We need the shield plate for a heat baffle that lies in a horizontal quartz furnace tube of 122 to 124 mm bore. The plate stands across the tube, rests on its rim and blocks radiation at up to 1,050 °C, with ramps of 5 K a minute.

Take the plate's centre as datum. Two alumina spigots, 16.5 mm in diameter, pass through it at x = -35 and +35 mm, y = 0. Each runs between two flat alumina faces, at least 23 mm across and 3.6 mm apart within 0.02 mm, on posts 24 mm in diameter. The plate must stay loose there, hot and cold. A 6.35 mm thermocouple sheath, held on the tube's axis, passes through the middle.

A wire hook pulls with 10 N at the middle, square to the plate, while the alumina faces hold it back. Keep it under 100 g. It sees vacuum and oxygen. Quantity: 600 a year.

Heat and mass choose the material. An alumina plate of this size would weigh about 147 g; fused quartz weighs 83 g and hardly grows, so uneven heating stresses it little. It is cut from plate and ground matt on both faces, which scatters radiation.

The diameter is 120 mm, for 2 to 4 mm of play in the bore. The thickness is 3.5 mm, which leaves 0.1 mm between the alumina faces. Under the hook, a 24 mm strip less the centre hole sees 175 N mm, or 6.6 MPa against a cautious 7; the peak at the hole's edge is untested.

The spigot holes are 17 mm. A spigot grows 0.13 mm more than its hole by 1,050 °C, so the 0.5 mm of play never closes.

The centre hole is 11 mm. In a 124 mm bore the plate lies 2 mm low, so a sheath held on the axis needs a hole of at least 10.35 mm; a 9 mm hole would push it 0.7 mm aside. At 11 mm, 0.3 mm stays free above the sheath. All round edges have 0.3 mm chamfers against chipping.

The part in CadQuery (millimetres):

```python
"""Disc."""

import cadquery as cq

DISC_D = 120
DISC_T = 3.5  # ground, within 0.02
DISC_CHAMFER = 0.3
GAS_HOLE_D = 11  # passes gas, a thermocouple on the tube's axis or the pulling hook
POST_CENTRES = 70
POST_HOLE_D = 17
POST_X = (-POST_CENTRES / 2, POST_CENTRES / 2)

disc = (
    cq.Workplane("XY")
    .circle(DISC_D / 2)
    .circle(GAS_HOLE_D / 2)
    .pushPoints([(x, 0) for x in POST_X])
    .circle(POST_HOLE_D / 2)
    .extrude(DISC_T)
    .edges("%CIRCLE")
    .chamfer(DISC_CHAMFER)
)

result = disc
```
